- Grips a silicone pump tube where it enters or leaves a roller head, so that it can't creep through. The user presses the tube in from above, without tools and with 50 N at most.
- Tubes: wall 2.4 mm, outside 9.6 to 14.4 mm. The bore must stay open. At 1.5 bar the largest pulls with 0.15 x 72.4 = 11 N.
- The clamp slides down into a guide in the housing. Datum: the guide's middle, y up from the rotor axis. The guide is 33.4 mm wide, with a round bottom at y -17.8 and an open top at y 17. It is 3.4 mm thick in the middle and narrows to 3.05 mm at the flanks.
- Each side of the guide has two notches of R1.9, 0.45 mm deep, at y 11 and 14. They give two heights; the upper is for thinner tubes.
- Lips cover the guide's outer face beyond 13.5 mm from the middle.
- Fingers must be able to lift the clamp out.
- 4,000 a year; wiped with water and ethanol.

One clamp must hold every tube size and click into two heights. I mould it in acetal, which springs back and slides well, as a fork 2.8 mm thick and 33 mm wide.

The tube goes in through a throat of 6.6 mm and lies in a slot below it. The slot is 8.4 mm wide at the top and narrows downwards to about 6.5 mm, so thin tubes are squeezed too. At its widest, 8.4 - 4.8 = 3.6 mm of the bore stays open. I estimate 38 N to press the largest tube in, and 29 N of grip against the 11 N pull; both are to be tested.

A 1 mm slit in each flank frees a spring finger 2 mm thick. Its nub stands out 0.65 mm: 0.2 mm bridges the play in the guide and 0.45 mm enters the notch. The slits lie behind the guide's lips.

In the lower notches, a small foot rests on the guide's bottom. Two tabs on the outer face, 5.5 mm long, fit between the lips and let fingers lift the clamp.

The model, in FreeCAD:

```python
"""Tube clamp. Its slot flattens the tube under a narrower throat. A finger in each flank springs into the guide's notches, and the tube presses it home."""

import math

import FreeCAD as App
import Part
from FreeCAD import Vector

SIDES = (-1, 1)
LEDGE = 17
FORK_HALF = 16.5
FORK_T = 2.8
NOTCH_X = FORK_HALF - 1.25
NOTCH_Y = 11
NOTCH_R = 1.9
NUB_R = 1.8
FORK_LOW, FORK_FOOT, FORK_BRIDGE, FORK_SLOT, FORK_THROAT, THROAT_Y = -FORK_HALF - 1, 0.3, 4.2, 8.4, 6.6, 8.5
FINGER_T, FINGER_SLIT, FINGER_ROOT = 2, 1, 2.5  # behind the guide's lips
FINGER_IN = FINGER_T + FINGER_SLIT / 2  # from the fork's flank to the middle of the slit
FORK_TAB, FORK_TAB_AT = (5.4, 3, 5.5), (10.2, 15)
TUBE_BORE, TUBE_WALL = 9.6, 2.4  # pump tube, trade size 36
TUBE_D = TUBE_BORE + 2 * TUBE_WALL


def rounded(corners, z):
    """A closed wire at height z around these corners, each given as x, y and radius."""
    points = [Vector(x, y, z) for x, y, _ in corners]
    arcs = []
    for i, (_, _, r) in enumerate(corners):
        p = points[i]
        a = (points[i - 1] - p).normalize()
        b = (points[(i + 1) % len(points)] - p).normalize()
        half = a.getAngle(b) / 2
        t = r / math.tan(half)
        middle = p + (a + b).normalize() * (r / math.sin(half) - r)
        arcs.append((p + a * t, middle, p + b * t))
    edges = []
    for i, arc in enumerate(arcs):
        edges.append(Part.Arc(*arc).toShape())
        edges.append(Part.LineSegment(arc[2], arcs[(i + 1) % len(arcs)][0]).toShape())
    return Part.Wire(edges)


def both_sides(*half):
    """The corners of the outline through these points and their mirror images about y."""
    return [*half, *[(-x, y, r) for x, y, r in half[::-1]]]


def finger_tab(x, y):
    """A tab that stands on the fork and narrows by 1 degree a side."""
    wires = []
    for h in (0, FORK_TAB[2]):
        inset = h * math.tan(math.radians(1))
        dx, dy, r = FORK_TAB[0] / 2 - inset, FORK_TAB[1] / 2 - inset, 1 - inset
        corners = [(x + dx, y - dy, r), (x + dx, y + dy, r), (x - dx, y + dy, r), (x - dx, y - dy, r)]
        wires.append(rounded(corners, FORK_T / 2 + h))
    return Part.makeLoft(wires, True, True)


top, throat = LEDGE + 0.6, FORK_THROAT / 2
outline = both_sides(
    (FORK_HALF, FORK_LOW, FORK_HALF - 0.01),
    (FORK_HALF, top, 2),
    (TUBE_D / 2 - 0.4, top, 2),
    (throat, THROAT_Y + 1.5, 1.5),
    (throat, THROAT_Y, 1.5),
    (FORK_SLOT / 2, THROAT_Y - 2, 1.5),
    (throat - 0.2, FORK_LOW + FORK_BRIDGE, throat - 0.1),
)
fork = Part.Face(rounded(outline, -FORK_T / 2)).extrude(Vector(0, 0, FORK_T))

# two nubs and a foot
nubs = []
for x, y in [*[(s * (NOTCH_X + NOTCH_R - NUB_R), NOTCH_Y) for s in SIDES], (0, FORK_LOW - FORK_FOOT + NUB_R)]:
    nub = Part.makeCylinder(NUB_R, FORK_T, Vector(x, y, -FORK_T / 2))
    nub.rotate(Vector(x, y, 0), Vector(0, 0, 1), 90)  # keeps the seam inside the fork
    nubs.append(nub)
fork = fork.multiFuse(nubs).removeSplitter()

for x in (s * (FORK_HALF - FINGER_IN) for s in SIDES):
    slit = Part.makeBox(FINGER_SLIT, top - FINGER_ROOT + 1, FORK_T + 2, Vector(x - FINGER_SLIT / 2, FINGER_ROOT, -FORK_T / 2 - 1))
    root = Part.makeCylinder(FINGER_SLIT / 2, FORK_T + 2, Vector(x, FINGER_ROOT, -FORK_T / 2 - 1))
    fork = fork.cut(slit.fuse(root))

# finger tabs
fork = fork.multiFuse([finger_tab(s * FORK_TAB_AT[0], FORK_TAB_AT[1]) for s in SIDES]).removeSplitter()

result = fork
Part.show(result)
```
